Job: one eighth of the ring around a slatted round tabletop, 1,000 mm across. It holds the outer ends of the slats. Six go into each table, 9,000 a year.

All sizes are from the table centre and the top face. The straight inner edge lies at 420 mm. Slats 50 mm wide end there in tongues 5.8 mm thick, centred 10 mm down, that reach 9 mm past the edge. One slat runs over the corner between two segments; the next stops 18 mm short of it. Four of the six segments meet the slats at 45°. Each of these four has one slat 28 mm thick, whose tongue is glued into the groove and carries the rim.

Neighbouring segments meet at 22.5° mitres. Loose splines, 7.8 mm thick and centred 17 mm down, enter each segment by 23.9 mm. Their outer ends are arcs of 31.4 mm radius that meet the joint at 492.9 mm.

A hand may lean with 300 N on the end of one slat. The table stands in sun and rain and gets no treatment.

The levels of the joints set the thickness. From the top there are 7 mm of wood, a 6 mm groove for the tongues, an 8 mm slot for the splines and 7 mm of wood below, which makes 28 mm. The groove is 10 mm deep, so the tongues have 1 mm to spare.

The slat's end presses on the lower lip, 15 mm thick. Beside a corner the spline slot undercuts part of the slat's width and leaves about 42 mm. With the load at the lip's tip, 300 x 10 / (42 x 15² / 6) gives 1.9 MPa across the grain, against 4 to 5 MPa for teak. The slat that crosses the corner bears mostly over the slots and needs a load test.

Teak suits the weather. The piece is mitred on the saw and routed. Its slots have the radius of a 63 mm disc cutter and stop 7 mm inside the outer edge. They open into the groove, so the glue must be waterproof.

CAD program (FreeCAD, mm):

```python
"""Rim segment."""

from math import cos, radians, sin

import FreeCAD as App
import Part
from FreeCAD import Vector

TOP_R = 500
TOP_T = 28
SEGMENTS = 8
MITRE = 180 / SEGMENTS
OPENING = 420  # from the centre to the straight inner edge of a rim segment
CORNER_R = OPENING / cos(radians(MITRE))
RIM_ROUND = 4
SLAT_T = 20  # the slats with glued tongues are as thick as the rim
GROOVE_W, GROOVE_D = 6, 10
LIP = (SLAT_T - GROOVE_W) / 2
SLOT_R, SLOT_W, SLOT_D = 31.5, 8, 24  # disc-cut slots for the splines
SLOT_WALL = 7  # left between a spline and the rim's edge
SLOT_Z = -LIP - GROOVE_W - SLOT_W / 2
SLOT_RUN = (SLOT_R**2 - (SLOT_R - SLOT_D) ** 2) ** 0.5  # length over which a slot runs out
SLOT_END = TOP_R - SLOT_WALL - SLOT_RUN


def polar(length, angle):
    return Vector(length * cos(radians(angle)), length * sin(radians(angle)), 0)


def rim_blank():
    """A rim segment along x, with a blind slot for a spline in each mitre."""
    start, end = polar(TOP_R, 90 - MITRE), polar(TOP_R, 90 + MITRE)
    arc = Part.Arc(start, Vector(0, TOP_R, 0), end).toShape()
    sides = Part.makePolygon(
        [end, polar(CORNER_R, 90 + MITRE), polar(CORNER_R, 90 - MITRE), start]
    )
    rim = Part.Face(Part.Wire([arc] + sides.Edges)).extrude(Vector(0, 0, -TOP_T))
    rim = rim.makeFillet(RIM_ROUND, [e for e in rim.Edges if isinstance(e.Curve, Part.Circle)])
    for side in (1, -1):
        x = side * (SLOT_D - SLOT_R)
        z = SLOT_Z - SLOT_W / 2
        right, left = Vector(x + SLOT_R, SLOT_END, z), Vector(x - SLOT_R, SLOT_END, z)
        arc = Part.Arc(right, Vector(x, SLOT_END + SLOT_R, z), left).toShape()
        down = Vector(0, -2 * SLOT_R, 0)
        sides = Part.makePolygon([left, left + down, right + down, right])
        slot = Part.Face(Part.Wire([arc] + sides.Edges)).extrude(Vector(0, 0, SLOT_W))
        rim = rim.cut(slot.rotated(Vector(0, 0, 0), Vector(0, 0, 1), side * MITRE))
    return rim


groove = Part.makeBox(  # groove for the slats
    TOP_R,
    2 * GROOVE_D,
    GROOVE_W,
    Vector(-TOP_R / 2, OPENING - GROOVE_D, -LIP - GROOVE_W),
)

result = rim_blank().cut(groove)
Part.show(result)
```
